- Covers a robot's right flank between its wheels. A 2.4 GHz receiver sits behind it and must hear through it.
- Datum: x outward from the middle plane, y rearward from midway between the axles, z up from the floor.
- Deck flank above: it leans 35 degrees from upright; its lower edge runs from (192, -83, 176) to (167, 238, 211). M3 thread at (168, 163, 209), square to it.
- Deck skirt in front: edge from (192, -83, 176) to (176, -36, 125).
- Frame floor: underside at z = 127; M4 threads at x = 86, y = -20 and 78.
- Tail cover: face at x = 154; M3 thread at y = 175, z = 185.5.
- Pins end behind it: 18 mm across at (154.5, 96, 146), 10 mm at (153.4, 161, 157).
- An arm sweeps behind y = 160, below z = 150.
- Keep 115 mm above the floor.
- Outdoors. 200 a year, shared with sister versions.

The receiver rules out metal, and the sister versions share the cost of a mould, so this is ASA, moulded with a wall that measures 3 mm along the pull. The cavity draws off sideways. Square to the sloping faces of the ribs, the wall is only about 1.5 mm at the thinnest.

A flat sheet of this length would flutter. Three stepped ribs sweep from the skirt back and up toward the tail; they stiffen the wall and bring it in from the wide flank to x = 157.

Four screws hold it. A lip turns in under the frame's floor and takes two from below; its underside stays above z = 123. A tab lies on the outside of the deck's flank for the third, and the fourth goes straight into the tail. The holes in lip and tab don't lie along the mould's pull, so they are drilled in a jig.

The two pin ends would stand within about 0.6 mm of the inner face. Shallow pockets thin the wall there, to 1.5 mm at the thinnest, which leaves 1 mm or more of air. Behind y = 136 the lower edge climbs, clear of the swinging arm.

The model, in build123d:

```python
"""Right side panel. It is drawn at +x and then mirrored, so outward is -x in the finished solid."""

from collections import Counter, defaultdict, namedtuple
from functools import cache
from itertools import combinations
from math import cos, radians, sin, tan
from build123d import *

X = Vector(1, 0, 0)
CLEAR = {3: 3.4, 4: 4.5, 5: 5.5}  # clearance holes by thread
WALL = 2.2  # show-side corners are rounded only between faces wider than this; the panel's own wall is PANEL_T
INSIDE_R, SHOW_R = 1.1, 0.6  # of the mouldings' inside corners: the larger where they are hidden, the smaller on the show side
WHEELBASE = 451
TYRE_D = 160
AXLE_Z = TYRE_D / 2
ARM_L = 145
ARM_SLOPE = 27
PIVOT_Y = WHEELBASE / 2 - ARM_L * cos(radians(ARM_SLOPE))
PIVOT_Z = AXLE_Z + ARM_L * sin(radians(ARM_SLOPE))
JOURNAL_D = 18
STUD_D = 10
SHOCK_TOP = (161, 157)  # y, z
TUB_Z = 127
BELLY_SCREWS = [(86, -20), (86, 78)]
DECK_Z, DECK_X, FLARE = 229.5, 154, 35
FLANK_OUTLINE = [(-259, DECK_Z), (249, DECK_Z), (238, 211.5), (-83, 175.7), (-186, 191), (-197, 195.5)]  # y, z
TAB_SCREW = (163, 209)
SIDE_SCREW = (175, 185.5)
PANEL_X = 157


def lean(z):
    """How far out the flank stands at a height."""
    return DECK_X + (DECK_Z - z) * tan(radians(FLARE))


def on_flank(y, z, out=0):
    return Vector(lean(z), y, z) + Vector(cos(radians(FLARE)), 0, sin(radians(FLARE))) * out


def polygon(points, radius=0):
    face = Face(Wire.make_polygon([Vector(*p) for p in points]))
    face = face if face.normal_at().Z > -0.5 else -face
    return face.fillet_2d(radius, face.vertices()) if radius else face


def mirrored(point, side):
    return Vector(side * point.X, point.Y, point.Z)


def facing(point, way, across=None):
    return Plane(Vector(point), x_dir=across, z_dir=way).location


def prism(points, plane, start, end, radius=0):
    return Solid.extrude(plane.offset(start) * polygon(points, radius), plane.z_dir * (end - start))


def rod(d, start, end):
    start, end = Vector(start), Vector(end)
    return Solid.make_cylinder(d / 2, (end - start).length, Plane(start, z_dir=end - start))


def sewn(triangles):
    solid = Solid(Shell([Face(Wire.make_polygon(t)) for t in triangles])).fix()
    return solid.clean()


def hull(points):
    """The faceted lump that the points span."""
    points = [Vector(p) for p in points]
    box = Solid.make_box(900, 900, 900, Plane((-450, -450, -300)))
    seen = []
    for a, b, c in combinations(points, 3):
        normal = (b - a).cross(c - a)
        if normal.length < 1e-6:
            continue
        heights = [(p - a).dot(normal.normalized()) for p in points]
        if min(heights) > -1e-6 or max(heights) < 1e-6:
            normal = normal.normalized() * (1 if min(heights) > -1e-6 else -1)
            if all((normal - n).length > 1e-6 for n in seen):
                seen.append(normal)
                box = box.split(Plane(a, z_dir=normal), keep=Keep.TOP)
    return box


def fans(points, facets):
    """Triangles from named corners; each facet is a fan of names."""
    return [[Vector(points[name]) for name in (f[0], b, c)] for f in map(str.split, facets) for b, c in zip(f[1:], f[2:])]


def thickened(triangles, inward):
    """The wall behind a faceted face."""
    edges = [(t[k], t[(k + 1) % 3]) for t in triangles for k in range(3)]
    uses = Counter(frozenset(map(tuple, edge)) for edge in edges)
    rim = [[a, b, b + inward, a + inward] for a, b in edges if uses[frozenset(map(tuple, (a, b)))] == 1]
    return sewn([*triangles, *([p + inward for p in t] for t in triangles), *rim])


def inside_corners(solid, least=50):
    """The straight edges in which two faces meet at a hollow turn of so many degrees, each with its left face and its right."""
    by_edge, corners = defaultdict(list), {}
    for face in solid.faces():
        for edge in face.edges().filter_by(GeomType.LINE):
            by_edge[edge].append(face)
    for edge, faces in by_edge.items():
        left, right = (face.normal_at(edge @ 0.5) for face in (faces[0], faces[-1]))
        if left.get_angle(right) > least and faces[0].is_inside(edge @ 0.5 + (right - left * right.dot(left)).normalized() * 0.01):
            corners[edge] = faces if left.cross(right).dot(edge % 0) > 0 else faces[::-1]
    return corners


class Corner(namedtuple("Corner", "start end left right radius")):
    """An inside corner that is to be rounded; left and right are the normals of its walls."""

    def reversed(self):
        return Corner(self.end, self.start, self.right, self.left, self.radius)

    def along(self):
        return (self.end - self.start).normalized()

    def out(self):
        return (self.left + self.right).normalized()


def wall_corners(solid, pull):
    """The corners between walls, each with the radius that its narrower face has room for. Low steps and trim stay crisp."""
    corners = []
    for edge, faces in inside_corners(solid).items():
        middle, (left, right) = edge @ 0.5, (face.normal_at(edge @ 0.5) for face in faces)
        shows = (left + right).dot(pull) > 0
        width = min(max((Vector(v) - middle).cross(edge % 0).length for v in face.vertices()) for face in faces)
        backed = all(solid.is_inside(middle + (m - n * m.dot(n)).normalized() * 2 - n * 0.4) for n, m in ((left, right), (right, left)))
        if backed and left.dot(pull) * right.dot(pull) > -1e-6 and edge.length > (5 if width < 3 else 2.5) and width > (WALL if shows else 1):
            room = 0.45 * width / tan(radians(left.get_angle(right) / 2))
            corners.append(Corner(edge @ 0, edge @ 1, left, right, min(room, SHOW_R if shows else INSIDE_R)))
    return corners


def corner_runs(corners):
    """Corners that follow each other, in rows; a row ends where it branches or doubles back. Short ones are left out."""
    left, runs = list(corners), []
    while left:
        run = [left.pop()]
        for _ in range(2):
            while len(met := [c for c in corners if run[-1].end in c[:2] and run[-1].start not in c[:2]]) == 1 and met[0] in left:
                after = met[0] if met[0].start == run[-1].end else met[0].reversed()
                if after.along().get_angle(run[-1].along()) > 115:
                    break
                left.remove(met[0])
                run.append(after)
            run = [corner.reversed() for corner in reversed(run)]
        runs.append(run)
    return [run for run in runs if sum((c.end - c.start).length for c in run) > 8]


def fillet_section(solid, at, corners, part=1):
    """A fillet's outline in the plane that halves the turn from one corner to the next. Its lips lie in the walls; it shrinks where a facet runs out."""
    mitre, radius, arcs = sum((c.along() for c in corners), Vector()), part * min(c.radius for c in corners), []
    for c in corners:
        centre = (c.left + c.right) * radius / (1 + c.left.dot(c.right))
        points = [centre - c.left * radius, centre - c.out() * radius, centre - c.right * radius, c.out() * -0.7 * part]
        arcs.append([at + p - c.along() * p.dot(mitre) / c.along().dot(mitre) for p in points])
    first, middle, last, back = (sum(points, Vector()) / len(points) for points in zip(*arcs))

    def sunk(lip, walls):
        inward = -sum(walls, Vector()).normalized()
        lip += inward * max((at - lip).dot(wall) / inward.dot(wall) for wall in walls)
        return lip + inward * next((depth for depth in (0.04, 0.08) if solid.is_inside(lip + inward * (depth - 0.02))), 0.12)
    first, last = sunk(first, [c.left for c in corners]), sunk(last, [c.right for c in corners])
    if part > 0.3 and not (solid.is_inside(first) and solid.is_inside(last)):
        return fillet_section(solid, at, corners, part * 0.7)
    return [Edge.make_three_point_arc(first, middle, last), Edge.make_line(last, back), Edge.make_line(back, first)]


def ruled(sections):
    """A loft in which each edge of a section runs straight to its like in the next."""
    sides = [Face.make_surface_from_curves(a, b) for before, after in zip(sections, sections[1:]) for a, b in zip(before, after)]
    return Solid(Shell([Face(Wire(sections[0])), *sides, Face(Wire(sections[-1]))])).fix()


def inside_fillets(solid, corners, pull):
    """The fillets of a faceted moulding, lofted from facet to facet. They run out at both ends; where that would be an undercut, gently or into the next wall."""
    def run_out(c, end, way):
        onward, length = c.along() * -way, (c.end - c.start).length
        deep = c.out().dot(pull) * (c.out() + onward / 2).dot(pull) < 0
        if deep and solid.is_inside(end + onward * 1.2 + c.out() * 0.5):
            return [fillet_section(solid, end + onward * 1.2, [c])]
        tip, full = (end - onward * back for back in (min(1, length / 9), length / 3 if deep else min(3, length / 3)))
        return [fillet_section(solid, tip - c.out() * 0.3, [c], 1 / 5), fillet_section(solid, full, [c])][::way]
    return [ruled([*run_out(run[0], run[0].start, 1), *(fillet_section(solid, pair[0].end, pair) for pair in zip(run, run[1:])),
                   *run_out(run[-1], run[-1].end, -1)]) for run in corner_runs(corners)]


def filleted(shell, ribs, pull):
    """A moulding's shell with its ribs, rounded in the shell's creases and along the ribs' roots."""
    whole = shell.fuse(*ribs).clean()
    roots = [c for c in wall_corners(whole, pull) if any(rib.is_inside((c.start + c.end) / 2) for rib in ribs)]
    return whole.fuse(*inside_fillets(shell, wall_corners(shell, pull), pull), *inside_fillets(whole, roots, pull))


def under_flank(y):
    """Just under the flank's lower edge."""
    (y1, z1), (y0, z0) = FLANK_OUTLINE[2:4]
    return on_flank(y, z0 + (z1 - z0) * (y - y0) / (y1 - y0) - 0.8, -0.4)


PANEL_T = 3
PANEL_LOW = 123.5
TAB_T = PANEL_T * cos(radians(FLARE))


def tab_frame(side):
    """On the flank's face, where the side panel's tab is screwed on."""
    return facing(mirrored(on_flank(*TAB_SCREW), side), mirrored(on_flank(0, DECK_Z, 1) - on_flank(0, DECK_Z), side))


@cache
def side_panel_moulding(side):
    """Three stepped ribs sweep back from the skirt to the tab. Its cavity draws off to the side."""
    edge = {y: under_flank(y) for y in (152, 172)}
    tab = [p + X * out for p in (on_flank(157, 214), on_flank(171, 214), *(on_flank(y, p.Z + 0.1) for y, p in edge.items())) for out in (0, PANEL_T)]
    root = [*tab[4:], *(under_flank(y) - X * PANEL_T for y in (151.5, 172.5)), *(p + Vector(PANEL_T, 0, -1.6) for p in edge.values()),
            (169, 152, 197.2), (168, 172, 200)]
    points = dict(front=under_flank(-79), mid=under_flank(148), end=under_flank(191), foot1=(175.5, -33, PANEL_LOW), foot2=(170, -27, PANEL_LOW),
                  foot3=(160, -18, PANEL_LOW), heel=(PANEL_X, 136, PANEL_LOW), back=(PANEL_X, 192, 197),
                  r1=(190, -51, 171), s1=(184.5, -46, 167.5), r2=(181, -18, 165), s2=(173, -14, 161), r3=(168, 12, 158), s3=(159.5, 15, 153),
                  q1=(171.5, 148, 197.5), p1=(168.5, 148, 195.8), q2=(166.5, 148, 194), p2=(163.5, 148, 192.3), q3=(161.5, 148, 190.5), p3=(PANEL_X, 150, 188))
    facets = ["front mid q1 r1", "front r1 foot1", "r1 q1 p1 s1", "r1 s1 foot1", "s1 p1 q2 r2", "s1 r2 foot2 foot1", "r2 q2 p2 s2", "r2 s2 foot2", "s2 p2 q3 r3",
              "s2 r3 foot3 foot2", "r3 q3 p3 s3", "r3 s3 foot3",
              "p3 heel foot3 s3", "p3 back heel", "end mid q1 p1 q2 p2 q3 p3 back"]
    face = fans(points, facets)
    with BuildPart() as panel:
        lip = prism([(79, 124.7), (180, 123.8), (180, 127.8), (79, 126.82)], Plane.XZ, -100, 50) & prism([(79, -29), (180, -31), (180, 90), (79, 88)], Plane.XY, 120,
                130)
        lip &= thickened([[p - X for p in t] for t in face], X * -120)  # under the tub
        add(filleted(thickened(face, X * -PANEL_T), [lip], X))
        add([hull(tab), hull(root)])
        add(rod(CLEAR[3], (150, *SIDE_SCREW), (165, *SIDE_SCREW)), mode=Mode.SUBTRACT)
        with BuildSketch(Plane.YZ.offset(PANEL_X - 1.5)):  # clear the ends of stud and shaft
            with Locations(SHOCK_TOP):
                Rectangle(STUD_D + 3, STUD_D + 3)
            with Locations((PIVOT_Y, PIVOT_Z)):
                Circle(JOURNAL_D / 2 + 2)
        extrude(amount=-PANEL_T, taper=-30, mode=Mode.SUBTRACT)
        if side < 0:
            mirror(about=Plane.YZ, mode=Mode.REPLACE)
    return panel.part


side = -1

with BuildPart() as panel:
    add(side_panel_moulding(side))
    add(tab_frame(side) * rod(CLEAR[3], (0, 0, -1), (0, 0, TAB_T + 1)), mode=Mode.SUBTRACT)
    add([rod(CLEAR[4], (side * x, y, PANEL_LOW), (side * x, y, TUB_Z)) for x, y in BELLY_SCREWS], mode=Mode.SUBTRACT)

result = panel.part
```
